One spring has to clamp a racing clutch and also act as its release lever. Heights are from the spring's upper face at the pivot, clutch engaged.

- Pivot: two rings of 3.5 mm wire, one above and one below, on radius 75.9.
- Pressure plate: a ridge on radius 89 takes the load from below. Its crest is at -2.5 mm when new.
- Release bearing: pushes down on radius 26 to 30, starting at 10.5 mm, with 8.8 mm of stroke. Flex and play take 3 mm of it.
- Nine 10 mm studs on radius 69, every 40°, pass through the spring and must centre it.
- Clamp load about 7 kN or more, new and after the plate has sunk 1.6 mm; at most 2.8 kN at the bearing; at least 1.2 mm of lift at the ridge.
- Cover wall at radius 97.
- -30 to 150 °C, 8,500 rpm.
- Quantity: 3,000 a year.

Load must stay up as the plate sinks, yet fall on release. A slotted conical disc does this if its cone is between about 1.4 and 2.8 thicknesses high. I take 2.5 mm spring steel and a free cone of 2.7 mm between pivot and ridge, about 4.4 mm over the whole ring, or 1.8 thicknesses. Clamped when new, the ring is flat; it is drawn 0.3 mm low at the ridge, to show that it presses there. I estimate 7.3 kN, to be tested.

The outside is 192 mm, 1 mm clear of the cover wall. The lever ratio is (75.9 - 28) / (89 - 75.9) = 3.66, so 5.8 mm of useful stroke lifts the ridge 1.6 mm.

Eighteen fingers rise from the ring to level tips at 10.5 mm. The slits are 3.2 mm wide, more than the sheet's thickness, and end in windows with 4 mm corners against cracking. Studs pass through every second window, whose 10.2 mm width centres the spring within 0.1 mm.

CAD program (CadQuery, mm):

```python
"""Diaphragm spring. The brief's datum, the upper face at the pivot, lies at z = 64."""

from math import atan, tan
import cadquery as cq

CEILING_Z = 67
GROOVE_DEPTH = 0.5
STUD_R = 69
STUD_ANGLE = 20
FINGERS, SLIT_W, TIP_R, TIP_FLAT_R, TIP_Z = 18, 3.2, 26, 30, 74.5
DIAPHRAGM_R, DIAPHRAGM_T, FINGER_ROOT_R, FINGER_BEND = 96, 2.5, 64, 15
PRESS_IN = 0.3
EYE_L, EYE_W, EYE_CORNER = 11, 10.2, 4  # window at the end of each slit; its sides centre the spring on the studs, hot or cold
STUD_SHOULDER = 10
RING_WIRE = 3.5
RING_PLAY = 0.15
RING_R = STUD_R + (STUD_SHOULDER + RING_WIRE) / 2 + RING_PLAY
RING_Z = CEILING_Z + GROOVE_DEPTH - RING_WIRE / 2
DIAPHRAGM_Z = RING_Z - RING_WIRE / 2 - DIAPHRAGM_T
RIDGE_R = 89


def section(*corners):
    """A half section in the XZ plane from (r, z) or (r, z, corner radius)."""
    points = [c[:2] for c in corners]
    sketch = cq.Sketch().polygon(points + points[:1])
    for r, z, radius in (c for c in corners if len(c) == 3):
        sketch = sketch.vertices(cq.selectors.NearestToPointSelector((r, z, 0))).fillet(radius).reset()
    return cq.Workplane("XZ").placeSketch(sketch)


def diaphragm_skin(side):
    """Corners of the upper (1) or lower (-1) face as clamped: the ring is nearly flat, the fingers rise to level tips."""
    ring = [(r, DIAPHRAGM_Z + DIAPHRAGM_T / 2 + (RING_R - r) * PRESS_IN / (RIDGE_R - RING_R)) for r in (DIAPHRAGM_R, FINGER_ROOT_R)]
    half, tip = side * DIAPHRAGM_T / 2, TIP_Z - DIAPHRAGM_T / 2
    shift = half * tan(atan((tip - ring[1][1]) / (FINGER_ROOT_R - TIP_FLAT_R)) / 2)
    return [(DIAPHRAGM_R, ring[0][1] + half), (FINGER_ROOT_R + shift, ring[1][1] + half, FINGER_BEND - half),
            (TIP_FLAT_R + shift, tip + half, FINGER_BEND + half), (TIP_R, tip + half)]


slits = (
    cq.Workplane("XY")
    .polarArray((STUD_R + TIP_R - SLIT_W) / 2, STUD_ANGLE, 360, FINGERS)
    .rect(STUD_R - TIP_R + SLIT_W, SLIT_W)
    .extrude(TIP_Z)
)
eyes = (
    cq.Workplane("XY")
    .polarArray(STUD_R, STUD_ANGLE, 360, FINGERS)
    .rect(EYE_L, EYE_W)
    .extrude(TIP_Z)
    .edges("|Z")
    .fillet(EYE_CORNER)
)

diaphragm = (
    section(*diaphragm_skin(1), *diaphragm_skin(-1)[::-1])
    .revolve(360, (0, 0, 0), (0, 1, 0))
    .cut(slits)
    .cut(eyes)
)

result = diaphragm
```
